This hollow shaft turns a robot's forearm by ±180° and leaves 50 mm clear for tool lines. Levels run forward from the elbow axis:
- seal 55 × 63 × 5 at 53.5;
- gear wheel, bore 55, eight M4 screws on 64 mm, clamped from behind against a face at 93, with a 1 mm spacer between, ground to set the backlash;
- seal on a 90 mm track at 96 to 105;
- ball bearing, bore 90, at 105 to 118;
- 9 mm cable coiled round it from 121 to 199, within a 72 mm radius, tied at 174;
- crossed roller bearing, bore 90, at 204 to 220, then a clamping collar to 240;
- forearm, with a 90 mm pilot 4 mm deep from 240, eight M6 on 72 mm at ±22.5, ±157.5, 45, 135, −67.5 and −112.5° (front view), a 6 mm dowel at radius 36, 0°, and a 16 mm cable hole at radius 35, 180°.

Peak torque is 43 N m. 1,500 a year.

The bore is fixed at 50 mm, and the coiled cable wants the shaft as thin as possible. Between the bearings I neck it to 58 mm. A 4 mm wall sees only 2.5 MPa at 43 N m, and two holes through it take the cable tie, whose strap costs about 1 mm of bore. Shoulders of 96 and 99 mm locate the bearings, which go on from opposite ends. The 90 mm seal track is 0.1 mm under size, so the ball bearing slides over it. The front end stops 0.1 mm short of the pilot's floor, which makes the forearm clamp the collar and the bearing ring. The cable hole runs in from the front face and comes out behind the front shoulder. I turn it from C45 tube, which saves boring out a solid bar. Both seal tracks are induction hardened and ground, and the rear nose has a long lead-in for the lip. The 90 mm track has one too, smooth, 1.5 mm deep and 3 mm long: the shaft goes into the housing rear end first, through that seal, and a plain 0.5 mm chamfer at 93 would leave an 88.9 mm edge that can cut the lip. The lead-in is 86.9 mm across at 93 and ends at 96, where the seal begins.

The model, in CadQuery:

```python
"""Roll shaft."""

import math
import cadquery as cq

PASSAGE = 50  # clear bore through roll and twist axes
LEAD = 0.5  # lead-in chamfer
PLAY = 0.03  # off every pilot that slips into an H7 bore
WIDE_PLAY = 0.1  # off the 90 mm seal track, so that the ball bearing slides over it
SNUG = 0.008  # interference of the ball bearing
NIP = 0.1  # left open between the front end and the floor of the forearm's pilot, so that the screws clamp the bearing ring
TIE_HOLE = 4.5
SPACER_T = 1  # under each hypoid wheel, ground to suit when the backlash is set
CENTRE = (0, 0)


def polar(r, angle, at=CENTRE):
    return at[0] + r * math.cos(math.radians(angle)), at[1] + r * math.sin(math.radians(angle))


def ring(pcd, count, at=CENTRE, start=0):
    return [polar(pcd / 2, start + 360 * k / count, at) for k in range(count)]


BARREL_FRONT = 222
ROLL_BEARING, ROLL_TAIL_BEARING, ROLL_TAIL = (90, 130, 16), (90, 115, 13), 105
ROLL_GEAR_SEAL = (90, 115, 9)
ROLL_GEAR_SEAT, ROLL_TUBE, ROOT_FACE, ROOT_PILOT = 92, 58, 240, 4
ROOT_PCD = 72
ROOT_ANGLES = (22.5, 45, 135, 157.5, 202.5, 247.5, 292.5, 337.5)  # the top two lie where a key passes under the wrist motors
ROLL_CABLE, ROLL_CABLE_D, ROOT_DOWEL = (-35, 0), 16, (36, 0)  # from the roll axis
NOSE_D = 55
NOSE_LEAD, TRACK_LEAD = (1, 3), (1.5, 3)  # smooth lead-ins for the seals' lips, depth and length: on the rear nose and on the 90 mm track
REAR_FACE = 51
ROLL_HYPOID_PCD = 64


def hole_tool(*steps):
    """A stepped hole of (diameter, depth) below z = 0, with a drill point at its end."""
    top = 0.2
    wall, level = [(0, top)], top
    for d, depth in steps:
        wall += [(d / 2, level), (d / 2, -depth)]
        level = -depth
    wall.append((0, level - math.tan(math.radians(20)) * d / 2))
    return cq.Workplane("XZ").polyline(wall).close().revolve(360, (0, 0, 0), (0, 1, 0)).val()


def holes(plane, points, *steps):
    tool = hole_tool(*steps)
    return cq.Workplane(plane).pushPoints(points).eachpoint(lambda loc: tool.moved(loc), True)


ROLL_BEARING_FRONT = BARREL_FRONT - 2
ROLL_BEARING_REAR = ROLL_BEARING_FRONT - ROLL_BEARING[2]
ROLL_NOSE = ROOT_FACE + ROOT_PILOT - NIP
SHAFT_TIE, SHAFT_TIE_ANGLE = 174, 135  # the wrist harness's moving tie

# radii and levels of the steps
rear, gear_seat = REAR_FACE - 1, ROLL_GEAR_SEAT + SPACER_T
nose_r = (NOSE_D - PLAY) / 2
track_r, track_end = (ROLL_GEAR_SEAL[0] - WIDE_PLAY) / 2, ROLL_TAIL - 1
tail_r, tail_end = (ROLL_TAIL_BEARING[0] + SNUG) / 2, ROLL_TAIL + ROLL_TAIL_BEARING[2]
tail_lead = 0.4 * (tail_r - track_r)
collar_r, collar_end = 96 / 2, ROLL_TAIL + 16
tube_r, tube_end = ROLL_TUBE / 2, ROLL_BEARING_REAR - 5
flange_r, front_r, bore_r = 99 / 2, ROLL_BEARING[0] / 2, PASSAGE / 2

# the half section (radius, level), every outer corner with its lead-in
profile = [
    (bore_r + LEAD, rear),
    (nose_r - NOSE_LEAD[0], rear),
    (nose_r, rear + NOSE_LEAD[1]),
    (nose_r, gear_seat),
    (track_r - TRACK_LEAD[0], gear_seat),
    (track_r, gear_seat + TRACK_LEAD[1]),
    (track_r, track_end),
    (tail_r - tail_lead, track_end),
    (tail_r, track_end + tail_lead),
    (tail_r, tail_end),
    (collar_r - LEAD, tail_end),
    (collar_r, tail_end + LEAD),
    (collar_r, collar_end - LEAD),
    (collar_r - LEAD, collar_end),
    (tube_r, collar_end),
    (tube_r, tube_end),
    (flange_r - LEAD, tube_end),
    (flange_r, tube_end + LEAD),
    (flange_r, ROLL_BEARING_REAR - LEAD),
    (flange_r - LEAD, ROLL_BEARING_REAR),
    (front_r, ROLL_BEARING_REAR),
    (front_r, ROLL_NOSE - LEAD),
    (front_r - LEAD, ROLL_NOSE),
    (bore_r + LEAD, ROLL_NOSE),
    (bore_r, ROLL_NOSE - LEAD),
    (bore_r, rear + LEAD),
]

front = cq.Plane(origin=(0, 0, ROLL_NOSE), xDir=(1, 0, 0), normal=(0, 0, 1))
gear_face = cq.Plane(origin=(0, 0, gear_seat), xDir=(1, 0, 0), normal=(0, 0, -1))
tie_face = cq.Plane(
    origin=(*polar(ROLL_TUBE / 2, SHAFT_TIE_ANGLE), SHAFT_TIE),
    xDir=(0, 0, 1),
    normal=(*polar(1, SHAFT_TIE_ANGLE), 0),
)

# M6 and M4 threads, each with its tapping drill; the dowel's reamed hole
upper_arm = holes(front, [polar(ROOT_PCD / 2, a) for a in ROOT_ANGLES], (6, 14), (5, 16.5))
dowel = holes(front, [ROOT_DOWEL], (6, 8), (5.8, 9))
wrist_harness = holes(front, [ROLL_CABLE], (ROLL_CABLE_D, 46))
ring_gear = holes(gear_face, ring(ROLL_HYPOID_PCD, 8), (4, 9.5), (3.3, 11.25))

# two holes, either side of the harness
tie_holes = (
    cq.Workplane(tie_face)
    .pushPoints([(-5.5, 0), (5.5, 0)])
    .circle(TIE_HOLE / 2)
    .extrude(-(ROLL_TUBE - PASSAGE))
)

result = (
    cq.Workplane("XZ")
    .polyline(profile)
    .close()
    .revolve(360, (0, 0, 0), (0, 1, 0))
    .cut(upper_arm)
    .cut(dowel)
    .cut(wrist_harness)
    .cut(ring_gear)
    .cut(tie_holes)
)
```
